Measured from its pole face, this fixed half of a 24 V holding brake bolts to a housing seat at 17.8 mm, a spot of 72.8 mm diameter sunk 0.5 mm, and is centred there by a bearing boss of 39.96 mm diameter that reaches in to 11.3 mm, with a 0.5 mm dust cover and 1 mm of air before the boss. It holds a coil of 47.1 mm bore, 59.9 mm outside and 14.1 mm length, whose two wires leave sideways toward +Y at x = 4.5 mm and turn forward past the armature at y = 33.6 mm, and six springs of 5 mm diameter on a 38.6 mm circle, each needing 8.15 mm of length with the armature 0.15 mm away. Three M3 screws enter each end on a 66 mm circle, at 30° plus thirds in front and 15° plus thirds behind, with a 3 mm dowel behind at 195°; a 19.8 mm shaft passes through, the flux is about 0.73 mWb, and 5,000 are wanted yearly.

Round poles, a round groove and a centring bore make this a turned part. Mild steel S235 carries the flux; holes and the wire slot are milled and the part is zinc-plated.

The coil takes a groove from 47 to 60 mm, 14.5 mm deep, leaving a 3.3 mm floor. Behind, a 40 mm recess starts at 9.8 mm: the boss's end less 1 mm of air and the 0.5 mm cover. Between recess and coil stands the narrowest magnetic section, π x (23.5² - 20²) = 478 mm². At 0.73 mWb it sees 1.5 T, near the knee for this steel, so the wall should not be thinner.

Spring pockets are 8 mm deep, the fitted length less the air gap, and keep a 1.8 mm floor above the recess. The outside is 73 mm, which leaves 2 mm outside the M3 threads. The 1 mm chamfer behind brings it down to 72 mm at the rim of the 72.8 mm seat, so that the yoke reaches the seat's floor. The dowel seat is 2.98 mm for a press fit.

The part in build123d (millimetres):

```python
"""Brake yoke. z = 0 is the pole face."""

import math
from build123d import *

FRONT_L = 22
STACK_L = 38
REAR_L = 45
STACK_END = FRONT_L + STACK_L
REAR_END = STACK_END + REAR_L
LEAD_IN = 0.5
REAR_WALL = 4
BRAKE_SEAT = REAR_END - REAR_WALL
SPIGOT_D = 40
SPIGOT_Z = 94.5
M3_THREAD_L = 7
BRAKE_D = 73
BRAKE_SCREW_CIRCLE = 66
YOKE_L, YOKE_BORE, YOKE_CHAMFER = 17.8, 22, 1
YOKE_Z = BRAKE_SEAT - YOKE_L
COIL_GROOVE_D = (47, 60)
COIL_GROOVE_L = 14.5
LEAD_X = 4.5
LEAD_SLOT_W = 6.2
LEAD_SLOT_L = 7
SPRINGS, SPRING_CIRCLE, SPRING_POCKET_D, SPRING_POCKET_L = 6, 38.6, 5.3, 8
PLATE_SCREW_TURN = 30
YOKE_SCREW_TURN = 15
YOKE_DOWEL_TURN = 195
YOKE_DOWEL_D = 3
YOKE_DOWEL_IN = 5
YOKE_DOWEL_SEAT_D = 2.98
DUST_T = 0.5
DUST_PLAY = 1
RECESS_Z = SPIGOT_Z - DUST_PLAY - DUST_T


def polar(d, angle):
    return d / 2 * math.cos(math.radians(angle)), d / 2 * math.sin(math.radians(angle))


def circle_of(d, count, first):
    return [polar(d, first + k * 360 / count) for k in range(count)]


def level(z):
    return Plane.XY.offset(z)


def half_section(points, rounds=()):
    """A closed outline of (radius, z) to revolve about Z; rounds: (corner's index, fillet radius)."""
    with BuildSketch(Plane.XZ) as section:
        with BuildLine():
            Polyline(*points, close=True)
        make_face()
        for k, radius in rounds:
            fillet(section.vertices().sort_by_distance((*points[k], 0))[0], radius)
    return section.sketch


r, nest, recess = BRAKE_D / 2, SPIGOT_D / 2, RECESS_Z - YOKE_Z
section = [(YOKE_BORE / 2, 0), (COIL_GROOVE_D[0] / 2, 0), (COIL_GROOVE_D[0] / 2, COIL_GROOVE_L), (COIL_GROOVE_D[1] / 2, COIL_GROOVE_L), (COIL_GROOVE_D[1] / 2, 0),
           (r - LEAD_IN, 0), (r, LEAD_IN), (r, YOKE_L - YOKE_CHAMFER), (r - YOKE_CHAMFER, YOKE_L), (nest + LEAD_IN, YOKE_L), (nest, YOKE_L - LEAD_IN), (nest, recess), (YOKE_BORE / 2, recess)]
with BuildPart() as yoke:
    revolve(half_section(section), Axis.Z)
    with BuildSketch():  # for the coil's leads
        with Locations((LEAD_X, sum(COIL_GROOVE_D) / 4)):
            Rectangle(LEAD_SLOT_W, r, align=(Align.CENTER, Align.MIN))
    extrude(amount=LEAD_SLOT_L, mode=Mode.SUBTRACT)
    with Locations(*[Location((x, y, 0), (180, 0, 0)) for x, y in circle_of(SPRING_CIRCLE, SPRINGS, 0)]):
        Hole(SPRING_POCKET_D / 2, SPRING_POCKET_L)
    with Locations(*[Location((x, y, 0), (180, 0, 0)) for x, y in circle_of(BRAKE_SCREW_CIRCLE, 3, PLATE_SCREW_TURN)]):
        Hole(1.5, M3_THREAD_L)  # M3
    with Locations(level(YOKE_L)), PolarLocations(BRAKE_SCREW_CIRCLE / 2, 3, YOKE_SCREW_TURN):
        Hole(1.5, M3_THREAD_L)  # M3
    with Locations(level(YOKE_L)), Locations(polar(BRAKE_SCREW_CIRCLE, YOKE_DOWEL_TURN)):
        CounterSinkHole(YOKE_DOWEL_SEAT_D / 2, YOKE_DOWEL_D / 2 + 0.3, YOKE_DOWEL_IN, 90)

result = yoke.part
```
